The fixed part of a drone's outrunner motor: it carries the windings and both bearings and bolts to the arm's housing. Datum: housing face, heights upward on the motor axis.

- Housing: four M4 screws from below on a 50 mm circle, at 45°. Three 5 mm lead holes at x = −33, y = −8, 0 and 8.
- Bearings 12 × 24 × 6 mm, at heights 2 to 8 and 23 to 29. Their outer rings must not creep at 90 °C.
- Winding stack: bore 32.05 mm, heights 9 to 29, bonded on. Its coils hang down to 6.5 outside 28 mm radius.
- The spinning bell is 89 mm across, with its rim at height 3.5.

The rotor lifts with up to 147 N through the lower bearing; torque peaks at 5.7 N m, speed at 4,400 rpm. It runs wet. Make 1,800 a year.

Air gap and bearing life depend on the two bearing seats and the stack's seat sharing one axis. I therefore turn the tower and both seats from 6061 bar in one chucking, the lower seat with a back-boring bar. The alloy also leads heat from the windings down to the housing.

The bearing seats are 23.98 mm, a press fit for the 24 mm rings at 20 °C. By 90 °C the alloy outgrows the steel by 24 × 70 × 0.0000116 = 0.0195 mm, which uses up the 0.02 mm of press; a ring at its lower limit of 23.991 mm is then about 0.009 mm loose and can creep. The press alone would therefore miss the need, so I also bond both outer rings into their seats, with a retaining compound that keeps at least 10 N/mm² of shear strength at 90 °C. Over 5 mm of a ring's width it holds π × 24 × 5 × 10 × 12 = 45,000 N mm, or 45 N m, about eight times the motor's peak torque. The compound goes thinly on the degreased seats, clear of the bearings' seals, and cures before the motor runs. Between them the bore narrows to 21 mm, which leaves a 1.5 mm shoulder for each. The lower shoulder stops the bearing that the rotor pulls upward.

The tower is 32 mm across, so 4 mm of wall surrounds the upper bearing. A 38 mm step at height 9 sets the stack.

Below it a 58 mm boss, 6 mm high, stays 0.5 mm under the coils and gives the M4 screws 6 mm of thread. A 2.5 mm flange runs out to 89 mm and shields the bell's rim, with 1 mm between them.

The model, in CadQuery:

```python
"""Motor base. Z is the motor's axis; the housing face lies at z = 20 (POD_TOP), so heights here are the brief's plus 20."""

from math import cos, radians, sin
import cadquery as cq

LEAD_IN = 0.5
POD_TOP = 20
MOTOR_PCD, PHASE_HOLES, PHASE_HOLE_D = 50, [(-33, y) for y in (-8, 0, 8)], 5
MOTOR_D = 89
BASE_FLANGE, BASE_BOSS, BASE_BOSS_D = 22.5, 26, 58
TOWER_D, TOWER_STEP_D, TOWER_BORE = 32, 38, 21
STATOR_Z = 29
STATOR_H = 20
BEARING = (12, 24, 6)  # 6901
BEARING_ZS = (22, 43)
BEARING_SEAT_D = 23.98  # the outer rings are pressed in and bonded with retaining compound
MOTOR_SCREWS = [(MOTOR_PCD / 2 * cos(radians(a)), MOTOR_PCD / 2 * sin(radians(a))) for a in range(45, 360, 90)]

TOWER_TOP = STATOR_Z + STATOR_H
BASE_OUTSIDE = [(TOWER_D / 2 - LEAD_IN, TOWER_TOP), (TOWER_D / 2, TOWER_TOP - LEAD_IN), (TOWER_D / 2, STATOR_Z), (TOWER_STEP_D / 2, STATOR_Z), (TOWER_STEP_D / 2, BASE_BOSS), (BASE_BOSS_D / 2, BASE_BOSS),
                (BASE_BOSS_D / 2, BASE_FLANGE), (MOTOR_D / 2 - 0.3, BASE_FLANGE), (MOTOR_D / 2, BASE_FLANGE - 0.3), (MOTOR_D / 2, POD_TOP)]
BASE_INSIDE = [(BEARING_SEAT_D / 2 + LEAD_IN, TOWER_TOP), (BEARING_SEAT_D / 2, TOWER_TOP - LEAD_IN), (BEARING_SEAT_D / 2, BEARING_ZS[1]), (TOWER_BORE / 2, BEARING_ZS[1]), (TOWER_BORE / 2, BEARING_ZS[0] + BEARING[2]),
               (BEARING_SEAT_D / 2, BEARING_ZS[0] + BEARING[2]), (BEARING_SEAT_D / 2, POD_TOP + LEAD_IN), (BEARING_SEAT_D / 2 + LEAD_IN, POD_TOP)]

base = (
    cq.Workplane("XZ")
    .polyline(BASE_OUTSIDE + BASE_INSIDE[::-1])
    .close()
    .revolve(360, (0, 0), (0, 1))
    .copyWorkplane(cq.Workplane("XY", origin=(0, 0, TOWER_TOP)))
    .pushPoints(MOTOR_SCREWS)
    .hole(4)
    .pushPoints(PHASE_HOLES)
    .hole(PHASE_HOLE_D)
)

result = base
```
